On the tool holder of a work prosthesis, a latch lever lies along one side of a steel body. This part covers the lever and carries the button that presses it.

Measure from the body's mouth and axis. The body has two parallel flats 16 mm apart, and its full diameter ends 41 mm from the mouth. Each flat has on its centreline an M4 thread at 36 mm and a projecting 2.5 mm pin at 24 mm. It is one pin for both flats, driven through after the cover is on. A 10 mm cross socket for tools opens in the flats at 11 mm and must stay free. The lever's back lies 12 mm from the axis.

The button's guide has a 5.9 mm spigot and an 8 mm flange, 3.5 mm thick, that goes inside the cover at 33 mm. Behind it a clip takes 0.65 mm and moves in by 1.2 mm. Thumb pressure is about 11 N, with knocks, sweat and rain. Yearly need: 200.

This is a light cover that has to hold a button square to a lever, so a U of 1.5 mm DC01 sheet is enough. It is laser-cut, formed over a mandrel and zinc plated, with no press tool at 200 a year.

The legs fit the 16 mm flats. The web's inside stands 17.5 mm from the axis: lever 12, stroke 1.2, clip 0.65 and flange 3.5 add up to 17.35 mm, so the clip stays clear even of a lever that has not moved.

The web runs from 25 to 41 mm, which centres the 6 mm guide hole at 33 mm. The pin at 24 mm lies outside that band, so each leg has a tab reaching to 19.5 mm, with its edge hollowed by 1 mm toward the cross socket. Screw holes are 4.2 mm and pin holes 2.6 mm. They are drilled in line after bending, so that errors in the bend do not shift them.

The model, in FreeCAD:

```python
"""Saddle."""

import math

import FreeCAD as App
import Part
from FreeCAD import Vector

RECEIVER_FLATS = 16
SADDLE_T, SADDLE_R, SADDLE_WEB, SADDLE_EDGE, SADDLE_Z, SADDLE_TAB, SADDLE_HOLLOW = 1.5, 2, -17.5, 6.5, (25, 41), (-6, 19.5), 1
SADDLE_SCREW = 4
SADDLE_SCREW_Z = 36
STOP_PIN_D = 2.5
STOP_PIN_Z = 24
BUTTON_Z = 33
GUIDE_PILOT_D = 6


def channel(width, t, radius):
    """The face of a U with that inside width: the web's inside lies on y = 0 and the legs end with the bends."""
    x = width / 2 - radius
    outer = radius + t
    k = math.sqrt(0.5)
    a, b = Vector(-x - outer, radius, 0), Vector(-x, -t, 0)
    c, d = Vector(x, -t, 0), Vector(x + outer, radius, 0)
    e, f = Vector(x + radius, radius, 0), Vector(x, 0, 0)
    g, h = Vector(-x, 0, 0), Vector(-x - radius, radius, 0)
    edges = [
        Part.Arc(a, Vector(-x - outer * k, radius - outer * k, 0), b).toShape(),
        Part.LineSegment(b, c).toShape(),
        Part.Arc(c, Vector(x + outer * k, radius - outer * k, 0), d).toShape(),
        Part.LineSegment(d, e).toShape(),
        Part.Arc(e, Vector(x + radius * k, radius - radius * k, 0), f).toShape(),
        Part.LineSegment(f, g).toShape(),
        Part.Arc(g, Vector(-x - radius * k, radius - radius * k, 0), h).toShape(),
        Part.LineSegment(h, a).toShape(),
    ]
    return Part.Face(Part.Wire(edges))


SADDLE_GAP = RECEIVER_FLATS
SADDLE_HOLES = [(SADDLE_SCREW + 0.2, SADDLE_SCREW_Z), (STOP_PIN_D + 0.1, STOP_PIN_Z)]


def saddle_leg(y):
    """A leg that fills y to y + SADDLE_T."""
    bend = SADDLE_WEB + SADDLE_R
    tab = Vector(SADDLE_TAB[0], y, SADDLE_TAB[1])
    tab_end = Vector(SADDLE_EDGE, y, SADDLE_TAB[1])
    hollow = Vector((SADDLE_TAB[0] + SADDLE_EDGE) / 2, y, SADDLE_TAB[1] + SADDLE_HOLLOW)
    outline = Part.makePolygon([
        tab_end,
        Vector(SADDLE_EDGE, y, SADDLE_Z[1]),
        Vector(bend, y, SADDLE_Z[1]),
        Vector(bend, y, SADDLE_Z[0]),
        Vector(SADDLE_TAB[0], y, SADDLE_Z[0]),
        tab,
    ])
    edge = Part.Arc(tab, hollow, tab_end).toShape()  # the tab's edge is hollowed toward the cross socket
    leg = Part.Face(Part.Wire(outline.Edges + [edge])).extrude(Vector(0, SADDLE_T, 0))
    corners = [e for e in leg.Edges if abs(e.Length - SADDLE_T) < 1e-6 and e.CenterOfMass.x > bend + 1]
    return leg.makeFillet(0.8, corners)


web = channel(SADDLE_GAP, SADDLE_T, SADDLE_R).extrude(Vector(0, 0, SADDLE_Z[1] - SADDLE_Z[0]))
web.Placement = App.Placement(Vector(SADDLE_WEB, 0, SADDLE_Z[0]), App.Rotation(Vector(0, 0, 1), -90))
legs = [saddle_leg(-SADDLE_GAP / 2 - SADDLE_T), saddle_leg(SADDLE_GAP / 2)]
saddle = web.multiFuse(legs).removeSplitter()

holes = [Part.makeCylinder(GUIDE_PILOT_D / 2, 3 * SADDLE_T, Vector(SADDLE_WEB - 2 * SADDLE_T, 0, BUTTON_Z), Vector(1, 0, 0))]
for d, z in SADDLE_HOLES:
    holes.append(Part.makeCylinder(d / 2, 2 * SADDLE_GAP, Vector(0, -SADDLE_GAP, z), Vector(0, 1, 0)))

result = saddle.cut(holes)
Part.show(result)
```
